Upper half of a fingertip oximeter; carries the circuit board above the nail. Datum: x forward from the middle of the 58 × 32 mm body, z up from where the halves meet.
- Lower half: cheeks at |y| 12.4–13.6, up to z 9.2; its rear gives 13° of the 25° opening.
- Hinge caps Ø12.8 on |y| 15, pins Ø3.4, at x −8.5.
- Board 47 × 23.4 × 1, underside z 7.7; switch at x 18.7, pressed with 50 N.
- Rubber light boot 7.2 × 9.4, neck 5.6 square, at x 4.
- Finger pad: back at z 4.5; Ø1.6 holes at x −4 and 13, y ±7; tongue 1.2 × 7 at x 25.6.
- Spring feet, Ø0.7: pull down 1.4 N at x 17.5, |y| 9.7–11.7.
- Cover: joint z 9.3; hooks 3 wide at x −20 and 13.5, |y| 13.5, catching at z 4.5.
- Wire sleeve Ø2.8 at x −12.8, y 5.5.
- 70 N pinch on a finger; 300,000 yearly.

Everything here hangs on one floor, with the pad below and the board above. I make the part a tray in injection-moulded ABS, with 1.4 mm walls below its 1.1 mm floor and thicker ones above.

Two ears, 1.2 mm thick, reach down outside the lower half's cheeks with 0.2 mm between them. That keeps the jaws in line sideways. Slits in the floor let the cheeks rise. The rear underside slopes 12° to complete the 25°.

Stepped ribs carry the board and locate it within 0.1 mm a side. One runs from wall to wall at x 16.2, close to the switch.

The boot's neck is squeezed into a 5.4 mm opening. This hole weakens the floor just where the finger pushes, so a panel round it adds 1.5 mm and, from x −1.3 to 11.7, runs out to the side walls. With a panel of only 0.6 mm that stops short of the walls, I estimate that the floor yields there from about 40 N, perhaps less, which is short of 70 N. Floor and panel are 2.6 mm thick instead of 1.7 and bear (2.6 / 1.7)² = 2.3 times as much, about 90 N, or 70 N if the thinner floor yields at only 30 N; the board clears the panel by 0.6 mm. So thick a patch cools slowly and may leave a faint sink on the sides, which I accept for the strength.

The cover's hooks catch under openings in the floor, and the spring feet lie in tunnels with bevelled mouths.

The part in CadQuery (millimetres):

```python
"""Upper shell. Here z counts from the underside of the whole oximeter, so the halves meet at z = SEAM, 17.7."""

from math import radians, sqrt, tan
import cadquery as cq

LENGTH, WIDTH, WALL, PLATE = 58, 32, 1.4, 1.1
NOSE_R, NOSE_CORNER, TAIL_R, UPPER_CORNER, LOWER_CORNER = 30, 12.5, 50, 7, 9.5
SEAM = 17.7
RIM = 27
TAPER = 1
DRAFT = 0.6
EDGE_R = 0.4
INNER_R = 0.3
PLAY, FIT, RUN = 0.1, 0.15, 0.2  # gaps a side: least, between mouldings that nest, and where pieces move
MOUTH_W, MOUTH_H = 21, 8.6
SENSOR_X, MARK_D = 4, 1.2  # the light path, and the rib that marks it
BED, RIB = 4.5, 1.2  # depth of each pad's bed, thickness of ribs
RIM_WALL, SKIRT, LIP_H = 1.7, 0.9, 0.6  # the stepped joint under the cover
FLOOR = SEAM + BED
TRAY = FLOOR + PLATE
RIM_INSET = (RIM - SEAM) * tan(radians(TAPER))
HINGE_X = -8.5
UPPER_WEDGE = 12
CAP_D = 12.8
CAP_Y = 15
NOTCH_R = CAP_D / 2 + RUN + PLAY
PIN_HOLE = 3.5
PIN_END = 9
EAR_Y = 13.8
EAR_R = 5
CHEEK_Y = 12.4
CHEEK_T = 1.2
BOSS_R = 7.6
SEAT_X, SEAT_L, SEAT_Y, SEAT_H, SEAT_LEAD = 17, 4.2, 9.1, 1.1, 0.5  # the tunnel for each foot, and the lead-in at its mouth
SPRING_Y = (PIN_END + CHEEK_Y) / 2
HOOK_X = (-20, 13.5)
HOOK_W = 3
HOOK_Y = 13.5
HOOK_T = 0.9
BOARD_L, BOARD_W, BOARD_T, BOARD_Z, BOARD_CORNER, BOARD_PLAY = 47, 23.4, 1, 25.4, 3, 0.1
BOARD_TOP, BOARD_RIB_X, BOARD_LAP, POST_X, POST_Y, POST_D = BOARD_Z + BOARD_T, (-17.2, 16.2), 1.2, 22.2, 8, 1.6
PANEL_X, PANEL_Y, PANEL_H = -2, 11, 1.5  # what stiffens the floor round the light shield
WING_X = (-1.3, 11.7)  # where the panel runs out to the side walls, between the cheeks' slits and the front hooks' openings
LIGHT_HOLE = 4
SHIELD_L = 7.2
SHIELD_W = 9.4
SHIELD_WALL = 0.8
SPIGOT = LIGHT_HOLE + 2 * SHIELD_WALL
SLEEVE_X = -12.8
SLEEVE_Y = 5.5
SLEEVE_HOLE = 2.5
PAD_W = 17.8
PAD_NOSE_X = SEAT_X
STUDS = [(x, y) for x in (-4, 13) for y in (-7, 7)]
STUD_D = 2
STUD_H = 1.8
STUD_LEAD = 0.4
TONGUE_X = 25.6
TONGUE_T = 1.2
TONGUE_W = 7


def outline(inset, corner, z):
    """The body seen from above, with that radius at its rear corners, as a wire at height z."""
    half, end = WIDTH / 2 - inset, LENGTH / 2 - inset
    nose = LENGTH / 2 - NOSE_R + sqrt((NOSE_R - inset) ** 2 - half**2)
    tail = -(LENGTH / 2 - TAIL_R + sqrt((TAIL_R - inset) ** 2 - half**2))
    wire = (
        cq.Workplane("XY")
        .moveTo(nose, -half)
        .threePointArc((end, 0), (nose, half))
        .lineTo(tail, half)
        .threePointArc((-end, 0), (tail, -half))
        .close()
        .val()
    )
    face = cq.Face.makeFromWires(wire)
    face = face.fillet2D(corner - inset, sorted(face.Vertices(), key=lambda v: v.X)[:2])
    face = face.fillet2D(NOSE_CORNER - inset, sorted(face.Vertices(), key=lambda v: v.X)[-2:])
    return face.outerWire().moved(cq.Location((0, 0, z)))


def drafted(inset, corner, root, tip, angle=DRAFT):
    """The outline drawn up or down from one height to another, narrowing as it goes."""
    narrowing = abs(tip - root) * tan(radians(angle))
    wires = [outline(inset, corner, root), outline(inset + narrowing, corner, tip)]
    return cq.Workplane(obj=cq.Solid.makeLoft(wires, True))


def rib(x0, x1, y0, y1, root, tip, angle=DRAFT):
    plane = cq.Plane(((x0 + x1) / 2, (y0 + y1) / 2, root), (1, 0, 0), (0, 0, tip - root))
    return cq.Workplane(plane).rect(abs(x1 - x0), abs(y1 - y0)).extrude(abs(tip - root), taper=angle)


def both_sides(shape):
    return shape.union(shape.mirror("XZ"))


def hull(z, inset=0):
    """The body from the seam, where it is widest, up to z."""
    return drafted(inset, UPPER_CORNER, SEAM, z, TAPER)


def side_plane(y):
    """A workplane about the hinge axis on the near side, facing outward."""
    return cq.Workplane("XZ", origin=(HINGE_X, -y, SEAM))


def mouth():
    """The opening for the finger in the front wall."""
    return (
        cq.Workplane("YZ", origin=(PAD_NOSE_X, 0, SEAM))
        .moveTo(-MOUTH_W / 2, 0)
        .threePointArc((0, MOUTH_H / 2), (MOUTH_W / 2, 0))
        .threePointArc((0, -MOUTH_H / 2), (-MOUTH_W / 2, 0))
        .close()
        .extrude(LENGTH / 2)
    )


def jaw(z):
    """The solid jaw from the seam to z, with the mouth cut and the edges along the seam rounded."""
    inside = hull(z, PLAY).val()

    def along_seam(edge):
        middle = edge.positionAt(0.5)
        outer = inside.distance(cq.Vertex.makeVertex(*middle.toTuple())) > PLAY / 2
        return outer and abs(middle.z - z) > PLAY and abs(edge.tangentAt(0.5).z) < 0.9

    return hull(z).cut(mouth()).edges().filter(along_seam).fillet(EDGE_R)


def cap_seat(y):
    """The round recess for a cap from y outward, with the hole for its pin."""
    recess = side_plane(y).circle(NOTCH_R).extrude(WIDTH)
    return recess.union(side_plane(y).circle(PIN_HOLE / 2).extrude(-CHEEK_T - PLAY))


def seat_tunnel():
    """The tunnel for a spring's foot, open to the plate's back, from where the mould forms it; its roof is bevelled at the mouth."""
    back, roof = TRAY + PLAY, FLOOR - SEAT_H
    tip = roof - SEAT_LEAD
    room = rib(SEAT_X - PLAY, SEAT_X + SEAT_L + PLAY, SEAT_Y, WIDTH, back, tip)
    room = room.intersect(drafted(RIM_WALL + 2 * INNER_R, LOWER_CORNER, back, tip))
    bevel_x, end_x = SEAT_X + SEAT_LEAD, SEAT_X + SEAT_L + 1
    below = (
        cq.Workplane("XZ")
        .polyline([(bevel_x, roof), (bevel_x - 1, roof - 1), (end_x, roof - 1), (end_x, roof)])
        .close()
        .extrude(WIDTH, both=True)
    )
    return room.cut(below)


def stud():
    """A peg for a pad, with a lead-in."""
    slope = tan(radians(DRAFT))
    shoulder_r = STUD_D / 2 - (STUD_H - STUD_LEAD) * slope
    tip_r = STUD_D / 2 - STUD_H * slope - STUD_LEAD
    return (
        cq.Workplane("XZ")
        .polyline([(0, 0), (STUD_D / 2, 0), (shoulder_r, STUD_LEAD - STUD_H), (tip_r, -STUD_H), (0, -STUD_H)])
        .close()
        .revolve(360, (0, 0, 0), (0, 1, 0))
    )


def rounded_block(x, length, width, z, height):
    return cq.Workplane("XY", origin=(x, 0, z)).rect(length, width).extrude(height).edges("|Z").fillet(1)


shell = jaw(RIM).union(drafted(RIM_INSET + SKIRT + FIT, UPPER_CORNER, RIM, RIM + LIP_H))
room = drafted(RIM_INSET + RIM_WALL, UPPER_CORNER, RIM + LIP_H, TRAY).faces("<Z").edges().fillet(INNER_R)
shell = shell.cut(hull(FLOOR, WALL)).cut(room)
mark = (
    cq.Workplane("XY")
    .circle(MARK_D / 2)
    .extrude(RIM - SEAM - EDGE_R - PLAY)
    .rotate((0, 0, 0), (1, 0, 0), TAPER)
    .translate((SENSOR_X, WIDTH / 2 - 0.25, SEAM + EDGE_R))
)
shell = shell.union(both_sides(mark))

# Ears, with a slit beside each for the cheek
for z in (SEAM, BOARD_Z):
    shell = shell.union(both_sides(rib(HINGE_X - BOSS_R, HINGE_X + BOSS_R, EAR_Y, CAP_Y, FLOOR, z)))
# The gap behind the hinge rises toward the rear
gap = (
    cq.Workplane("XY")
    .rect(2 * LENGTH, 2 * WIDTH)
    .extrude(-LENGTH)
    .rotate((0, 0, 0), (0, 1, 0), UPPER_WEDGE)
    .translate((HINGE_X, 0, SEAM))
)
shell = shell.cut(gap)
ear_top = EAR_R + 0.2
ear_low = ear_top - BED / tan(radians(87.5))
ear = side_plane(EAR_Y).circle(EAR_R).extrude(CAP_Y - EAR_Y)
ear = ear.union(
    side_plane(EAR_Y)
    .polyline([(-ear_low, 0), (ear_low, 0), (ear_top, BED), (-ear_top, BED)])
    .close()
    .extrude(CAP_Y - EAR_Y)
)
ear = ear.intersect(rib(-LENGTH, LENGTH, -EAR_Y, -WIDTH, FLOOR, 0))
shell = shell.union(both_sides(ear))
slit = rib(HINGE_X - BOSS_R + 0.5, HINGE_X + BOSS_R - 0.5, CHEEK_Y - 2 * RUN, EAR_Y, FLOOR, TRAY, 0)
shell = shell.cut(both_sides(cap_seat(CAP_Y))).cut(both_sides(slit))

# A panel round the light shield, with wings that run into the side walls, and bridges for the springs' feet
panel = rib(PANEL_X, BOARD_RIB_X[1], -PANEL_Y, PANEL_Y, TRAY, TRAY + PANEL_H, 0)
panel = panel.cut(rounded_block(SENSOR_X, SHIELD_L + 2 * RUN, SHIELD_W + 2 * RUN, TRAY, PANEL_H))
wing = rib(*WING_X, PANEL_Y - 1, WIDTH / 2 - WALL / 2, TRAY - PLAY, TRAY + PANEL_H, 0)
shell = shell.union(panel).union(both_sides(wing))
seat = rib(SEAT_X, SEAT_X + SEAT_L, SEAT_Y - PLATE, WIDTH, FLOOR, FLOOR - SEAT_H - PLATE)
shell = shell.union(both_sides(seat.intersect(hull(RIM, WALL / 2))))
tongue_slot = rib(
    TONGUE_X - TONGUE_T / 2, TONGUE_X + TONGUE_T / 2, -TONGUE_W / 2 - PLAY, TONGUE_W / 2 + PLAY, FLOOR, TRAY, 0
)
shell = shell.cut(both_sides(seat_tunnel())).cut(tongue_slot)

# Openings for the light shield, the wires and the cover's hooks; the front two reach in to the pad, as windows for winding the springs
floor = cq.Workplane("XY", origin=(0, 0, FLOOR))
depth = PLATE + PANEL_H
shell = (
    shell.cut(rounded_block(SENSOR_X, SPIGOT - 2 * PLAY, SPIGOT - 2 * PLAY, FLOOR, depth))
    .cut(floor.pushPoints([(SLEEVE_X, SLEEVE_Y)]).circle(SLEEVE_HOLE / 2).extrude(depth))
    .cut(
        floor.pushPoints([(x, side * (HOOK_Y + PLAY - HOOK_T)) for x in HOOK_X for side in (1, -1)])
        .rect(HOOK_W + 4 * PLAY, 2 * HOOK_T)
        .extrude(depth)
    )
    .cut(
        floor.pushPoints([(HOOK_X[1], side * SPRING_Y) for side in (1, -1)])
        .rect(HOOK_W + 4 * PLAY, 2 * SPRING_Y - PAD_W)
        .extrude(depth)
    )
)
for x, y in STUDS:
    shell = shell.union(stud().translate((x, y, FLOOR)))

# Stepped ribs that carry and locate the board; the one under the switch runs from wall to wall
ribs = [
    rib(x - RIB / 2, x + RIB / 2, y, WIDTH, TRAY, BOARD_TOP - PLAY)
    for x, y in zip(BOARD_RIB_X, (BOARD_W / 2 - BOARD_LAP, -RIB))
]
ribs += [
    rib(way * (POST_X - POST_D / 2), way * LENGTH, POST_Y - RIB / 2, POST_Y + RIB / 2, TRAY, BOARD_TOP - PLAY)
    for way in (1, -1)
]
for r in ribs:
    shell = shell.union(both_sides(r.intersect(hull(RIM, WALL / 2))))
board = (
    cq.Workplane("XY", origin=(0, 0, BOARD_Z))
    .rect(BOARD_L + 2 * BOARD_PLAY, BOARD_W + 2 * BOARD_PLAY)
    .extrude(BOARD_T)
    .edges("|Z")
    .chamfer(BOARD_CORNER)
)
result = shell.cut(board)
```
